This is the top cover of a bench cabinet, and the machine is lifted by it.

Requirements, measured from the middle of its upper face:
- The cabinet's walls stand on a 320 x 400 mm outline with corners cut 20 x 20 mm. Their top edges lie 11.6 mm below the upper face, and the cover must close onto them all round.
- A recessed handle tray, 103 mm wide outside and 66 mm long inside, comes up through the middle. Its rims lie against the underside, and four M4 screws on 112 x 84 mm pass through. A trim frame of 126 x 96 mm, with an opening of 100 x 66 mm, covers the edge.
- Two stiffening channels, 270 mm long and 22 mm wide, lie flat against the underside, 61 mm before and behind the middle.
- The tray's rims push upward with 250 N.
- 400 a year, for indoor use.

The cover has to meet eight walls 11.6 mm down and still offer a flat for tray and channels. I cut it from 1.5 mm DC01 by laser and fold all eight edges down by 25 degrees. Each bevel is 22 mm wide in plan and ends on the walls' top edges.

The flat that remains is about 275 x 355 mm, so the 270 mm channels run almost from bevel to bevel. The folded edges stiffen the sheet just where the channels hand over the 250 N.

The cut-out is 104 x 67 mm, which leaves 0.5 mm beside the tray, and the trim frame hides it. Four 4.5 mm holes take the M4 screws.

The short corner facets are folded first, then the long bevels. Their mitres keep a small gap, which is welded and ground.

The model, in CadQuery:

```python
"""Roof. The origin is the middle of the flat's underside; the upper face, from which the brief measures, lies at z = 1.5."""

import math
import cadquery as cq

SHEET = 1.5
BEND_R = 1.5
BEND_OUT = BEND_R + SHEET
SEAM_GAP = 0.3  # between flanges that are welded at a corner; the ground beads are left off
MITRE = math.tan(math.radians(22.5))  # at a corner of 45 degrees
CLEAR = {3: 3.4, 4: 4.5, 5: 5.5}
WIDTH = 320
DEPTH = 400
CORNER = 20
BEVEL, BEVEL_ANGLE = 22, 25
POCKET_W = 100
POCKET_D = 66
HANDLE_SCREWS = (112, 84)


def corners(across, along, middle=(0, 0)):
    return [(middle[0] + i * across / 2, middle[1] + j * along / 2) for j in (-1, 1) for i in (-1, 1)]


def octagon(inset):
    """The corners of the cabinet's plan, so far inside its walls."""
    x, y = WIDTH / 2 - inset, DEPTH / 2 - inset
    u, v = WIDTH / 2 - CORNER - inset * MITRE, DEPTH / 2 - CORNER - inset * MITRE
    return [(u, -y), (x, -v), (x, v), (u, y), (-u, y), (-x, v), (-x, -v), (-u, -y)]


def flange(root, end, angle, length):
    """A downward bend and its leg, leading out along y from the origin. root, end: the leg's widths."""

    def on_bend(radius, turn):
        return (radius * math.sin(turn), radius * math.cos(turn) - BEND_R)

    bend = (
        cq.Workplane("YZ")
        .moveTo(0, 0)
        .lineTo(0, SHEET)
        .threePointArc(on_bend(BEND_OUT, angle / 2), on_bend(BEND_OUT, angle))
        .lineTo(*on_bend(BEND_R, angle))
        .threePointArc(on_bend(BEND_R, angle / 2), (0, 0))
        .close()
        .extrude(root / 2, both=True)
    )
    bent = cq.Plane(
        origin=(0, *on_bend(BEND_R, angle)),
        xDir=(1, 0, 0),
        normal=(0, math.sin(angle), math.cos(angle)),
    )
    leg = (
        cq.Workplane(bent)
        .polyline([(-root / 2, 0), (root / 2, 0), (end / 2, length), (-end / 2, length)])
        .close()
        .extrude(SHEET)
    )
    return bend.union(leg)


slope = math.radians(BEVEL_ANGLE)
setback = BEND_OUT * math.tan(slope / 2)
facet = BEVEL / math.cos(slope) - setback
plan = octagon(BEVEL + setback)

pocket = (
    cq.Workplane("XY")
    .rect(POCKET_W + 2 * SHEET + 1, POCKET_D + 1)
    .extrude(SHEET)
    .edges("|Z")
    .fillet(1)
)
roof = (
    cq.Workplane("XY")
    .polyline(plan)
    .close()
    .pushPoints(corners(*HANDLE_SCREWS))
    .circle(CLEAR[4] / 2)
    .extrude(SHEET)
    .cut(pocket)
)
for k, (a, b) in enumerate(zip(plan, plan[1:] + plan[:1])):  # the mitres are welded and ground
    length = math.dist(a, b)
    root = length - 2 * SEAM_GAP
    end = length + 2 * MITRE * (facet * math.cos(slope) + BEND_R * math.sin(slope)) - SEAM_GAP
    side = (
        flange(root, end, slope, facet)
        .rotate((0, 0, 0), (0, 0, 1), 45 * (k - 1) - 90)
        .translate(((a[0] + b[0]) / 2, (a[1] + b[1]) / 2, 0))
    )
    roof = roof.union(side)

result = roof
```
